- Inside a wafer robot's column (bore 108), this shaft turns the turret's motor carrier from a hollow reducer.
- Datum: reducer's output face, z 0 up; mm.
- Output: 62 across, 1 proud of the fixed housing, eight M4 threads on a 46 circle, the first at 0°. Inside it the reducer's spinning input, 26 across, reaches z 1.
- Carrier floor at z 230: bore 34, six M4 screws from above on a 48 circle, the first at 0°, 6 mm dowels at 28/16 and −30/−11.
- A cable tube hangs from the shaft down through the reducer. Its head, 28.07 across and 10 high, is pressed in from below and starts at z 2. Cables with their plugs continue upward.
- Rotation is 325°. A fixed pin at z 7.5 reaches in to 46 from the axis; a hardened dowel, 10 × 32, must meet it from the shaft, at 22.5°.
- Peak drive torque 56 N m. The stop's blow is an estimated 3.9 kN at 49 mm, or 191 N m.
- 300 a year.

The worst load isn't the drive but the stop: the turret's momentum comes down the shaft to the dowel at its foot. The part is round and hollow, so I turn it from 6061-T6, then drill the flanges.

- **Tube:** 36 mm outside and 25 mm inside, for cables and plugs. 191 N m × 18 mm / 126,500 mm⁴ gives 27 MPa, far below the alloy's yield.
- **Foot:** 76 mm across and 15 mm thick. The 10 mm dowel sits 18 mm deep at mid-height, with 2.5 mm of metal above and below. At 22.5° it passes midway between two screws.
- **Fillets:** 1.5 mm, all that the M4 heads on their 46 mm circle leave beside the tube.
- **Top flange:** 9 mm thick, threaded M4. Two pressed dowels carry the blow, and a 3 mm spigot centres the carrier.
- **Centring below:** a recess 0.7 mm deep fits over the reducer's output. Inside it, a 28 mm counterbore holds the cable tube's head.

The model, in CadQuery:

```python
"""Rotation shaft."""

import math
import cadquery as cq

REDUCER_20 = dict(flange=95, flange_t=8, bolts=(84, 12), body=74, depth=25.5, out_z=19, in_z=-31.5, bore=21, shaft=26, out=62, out_bolts=(46, 8), out_m=4, end=34, end_bolts=(27.5, 6))
PLATFORM_Z = 196
SHAFT_Z = PLATFORM_Z + REDUCER_20["out_z"]
SHAFT_D, SHAFT_BORE, SHAFT_FLANGE_D, SHAFT_FLANGE_T, SHAFT_PILOT, SHAFT_FILLET = 36, 25, 76, 9, 34, 1.5
LINER_HEAD_D = 28
LINER_HEAD_L = 10
LINER_SINK = 2
SHAFT_FOOT_T = 15
STOP_ANGLE = 22.5
STOP_DOG_D = 10
STOP_DOG_SINK = 18
CARRIER_Z = 445
CARRIER_BOLTS = 48
CARRIER_DOWELS = [(28, 16), (-30, -11)]
DRIVE_DOWEL_D = 6
METRIC = {2: (2.4, 0.4, 3.8, 1.5), 2.5: (2.9, 0.45, 4.5, 2), 3: (3.4, 0.5, 5.5, 2.5), 4: (4.5, 0.7, 7, 3), 5: (5.5, 0.8, 8.5, 4), 6: (6.6, 1, 10, 5), 8: (9, 1.25, 13, 6)}
PILOT_PLAY = 0.04
LONG_PILOT_H = 3
OUTPUT_PILOT_H = 0.7
PRESS = 0.02


def polar(r, angle):
    return r * math.cos(math.radians(angle)), r * math.sin(math.radians(angle))


def ream(body, plane, d, depth):
    """Blind reamed holes, drilled a little deeper."""
    pilot = cq.Workplane(plane).circle(round(d - 0.2, 1) / 2).extrude(-(depth + 0.5))
    bore = cq.Workplane(plane).circle(d / 2).extrude(-depth)
    return body.cut(pilot).cut(bore)


height = CARRIER_Z - SHAFT_Z
top = height + LONG_PILOT_H
lead_in = 1.5
output_r = (REDUCER_20["out"] + PILOT_PLAY) / 2
pilot_r = (SHAFT_PILOT - PILOT_PLAY) / 2

profile = [
    (LINER_HEAD_D / 2, 0),
    (output_r, 0),  # pilot on the reducer's output
    (output_r, -OUTPUT_PILOT_H),
    (SHAFT_FLANGE_D / 2, -OUTPUT_PILOT_H),
    (SHAFT_FLANGE_D / 2, SHAFT_FOOT_T),
    (SHAFT_D / 2, SHAFT_FOOT_T),
    (SHAFT_D / 2, height - SHAFT_FLANGE_T),
    (SHAFT_FLANGE_D / 2, height - SHAFT_FLANGE_T),
    (SHAFT_FLANGE_D / 2, height),
    (pilot_r, height),
    (pilot_r, top),
    (SHAFT_BORE / 2 + lead_in, top),
    (SHAFT_BORE / 2, top - lead_in),
    (SHAFT_BORE / 2, LINER_SINK + LINER_HEAD_L),
    (LINER_HEAD_D / 2, LINER_SINK + LINER_HEAD_L),  # seat of the cable tube
]
shaft = (
    cq.Workplane("XZ")
    .polyline(profile)
    .close()
    .revolve(360, (0, 0, 0), (0, 1, 0))
    .edges("%CIRCLE")
    .filter(lambda e: abs(e.radius() - SHAFT_D / 2) < 1e-3)
    .fillet(SHAFT_FILLET)
)

out_bolts_d, out_bolts_n = REDUCER_20["out_bolts"]
shaft = shaft.cut(
    cq.Workplane("XY")
    .polarArray(out_bolts_d / 2, 0, 360, out_bolts_n)
    .circle(METRIC[4][0] / 2)
    .extrude(SHAFT_FOOT_T)
)

carrier_face = cq.Workplane("XY", origin=(0, 0, height))
carrier_screws = carrier_face.polarArray(CARRIER_BOLTS / 2, 0, 360, 6).circle(4 / 2).extrude(-SHAFT_FLANGE_T)
carrier_dowels = (
    cq.Workplane("XY", origin=(0, 0, height))
    .pushPoints(CARRIER_DOWELS)
    .circle((DRIVE_DOWEL_D - PRESS) / 2)
    .extrude(-SHAFT_FLANGE_T)
)
shaft = shaft.cut(carrier_screws).cut(carrier_dowels)

stop_plane = cq.Plane(
    origin=(*polar(SHAFT_FLANGE_D / 2, STOP_ANGLE), SHAFT_FOOT_T / 2),
    xDir=(0, 0, 1),
    normal=(*polar(1, STOP_ANGLE), 0),
)
shaft = ream(shaft, stop_plane, STOP_DOG_D - PRESS, STOP_DOG_SINK)

result = shaft
```
